When a cart has to be pushed by hand, someone reaches under the deck and swings two levers that lift the brakes. We need the grip for the end of each lever, 400 a year.

The lever is a steel rod of 5 mm with an M5 thread 13 mm long at its tip; a thin nut, 2.5 mm high, can lock whatever is screwed on. The rods stand side by side, 45 mm apart, and swing 5° fore and aft of upright. Each comes through a slot 9 mm wide in a plastic cover, whose surface lies at least 17 mm below the rod's tip. That cover lifts off upward for service, so the grip has to come off and go back in the same direction.

Expect a finger push of up to 50 N along the swing. It must be found at a glance in poor light, and survive cleaning agents and damp.

The grip is a small paddle, 18 x 12 mm and 13 mm high, printed standing in red ASA. It is easy to see, takes damp and needs no mould for 400 a year.

Fingers push fore and aft, so the 18 mm face lies across the swing. It is set 3 mm off the rod toward the cart's middle. Two paddles on rods 45 mm apart still leave 21 mm between them.

Printed threads would wear with repeated removal, so a hole takes a brass M5 insert, 8 mm long, set hot. The hole is 6.4 mm wide, as the usual M5 insert asks; 6 mm would be 0.4 mm too tight. At least 2.8 mm of plastic surrounds it. The hole goes 2 mm deeper than the insert, as room for the rod's tip.

The paddle reaches 8 mm down the rod. With the lock nut that makes 10.5 mm, which clears the cover. The nut fixes its direction. Vertical corners have a radius of 3 mm and the top edge 2 mm.

The model, in FreeCAD:

```python
"""Release knob. A paddle that stands toward the cart's middle, at +x; the rod ends at z = 0. A jam nut sets it; both unscrew, so that the shroud lifts off."""

import FreeCAD as App
import Part
from FreeCAD import Vector

ROD_D = 5
KNOB_THREAD = 8


def rod(d, z0, z1, at=(0, 0)):
    return Part.makeCylinder(d / 2, z1 - z0, Vector(*at, z0))


def rounded(w, h, r, depth, z0, at=(0, 0)):
    box = Part.makeBox(w, h, depth, Vector(at[0] - w / 2, at[1] - h / 2, z0))
    upright = [e for e in box.Edges if abs(e.CenterOfMass.z - (z0 + depth / 2)) < 0.01]
    return box.makeFillet(r, upright)


knob = rounded(18, 12, 3, 13, -KNOB_THREAD, (3, 0))
top = 13 - KNOB_THREAD
knob = knob.makeFillet(2, [e for e in knob.Edges if abs(e.CenterOfMass.z - top) < 0.01])
knob = knob.cut(rod(ROD_D + 1.4, -KNOB_THREAD, 2))  # for a brass M5 insert, set hot

result = knob
Part.show(result)
```
